A router's cross beam is a folded steel channel closed by a welded back plate, and this piece closes each of its ends and takes the screws of an 8 mm side wall that holds covers and bellows. From the beam's front face (y) and its mid-height (z), the space inside runs from y = 8 to 87 and over z = ±127, with front corners folded to an inner radius of 10 mm; the side wall has 6.6 mm holes at y = 28 and 68, z = ±85. The end must keep the beam's section square under 103 N m of twist (300 N at the cutter, 344 mm below mid-height, with the head at that end) and shut out spray; 240 are needed a year.

The piece works as a diaphragm: welded inside the end of the beam, it stops the box from leaning into a parallelogram when the cutter's force twists it. That calls for a full plate without an opening, which also keeps spray out.

It is laser-cut from 8 mm S235 and measures 79 x 253.4 mm. This leaves 0.3 mm at the top and bottom, which is enough only where the channel is folded true. A flange folded half a degree too far leans in by 0.7 mm at its free edge, and must be jacked out until the plate slides in. The two front corners have an 11 mm radius to clear the channel's 10 mm bends.

Four M6 threads run through the plate. Its thickness gives them 8 mm of engagement, more than the screw's diameter, so no nuts are needed inside a beam that can't be reached once it is closed. They are drilled in a jig after welding, so weld shrinkage doesn't shift them.

CAD program (FreeCAD, mm):

```python
"""Beam end."""

import FreeCAD as App
import Part
from FreeCAD import Vector

LEFT = Vector(-1, 0, 0)


def both(offset, middle=0):
    return middle - offset, middle + offset


BEAM_HEIGHT = 270
BEAM_DEPTH = 95
BEAM_T = 8
BEAM_BEND = 10
BEAM_END_SCREWS = ((28, 68), both(85))

CHANNEL_DEPTH = BEAM_DEPTH - BEAM_T

half, corner = BEAM_HEIGHT / 2 - BEAM_T - 0.3, BEAM_BEND + 1

end = Part.makeBox(BEAM_T, CHANNEL_DEPTH - BEAM_T, 2 * half, Vector(-BEAM_T / 2, BEAM_T, -half))
corners = [e for e in end.Edges
           if abs(e.CenterOfMass.y - BEAM_T) < 1e-3 and abs(e.CenterOfMass.x) < 1e-3]
end = end.makeFillet(corner, corners)

ys, zs = BEAM_END_SCREWS
holes = [Part.makeCylinder(6 / 2, BEAM_T, Vector(BEAM_T / 2, y, z), LEFT) for y in ys for z in zs]
end = end.cut(holes)

result = end
Part.show(result)
```
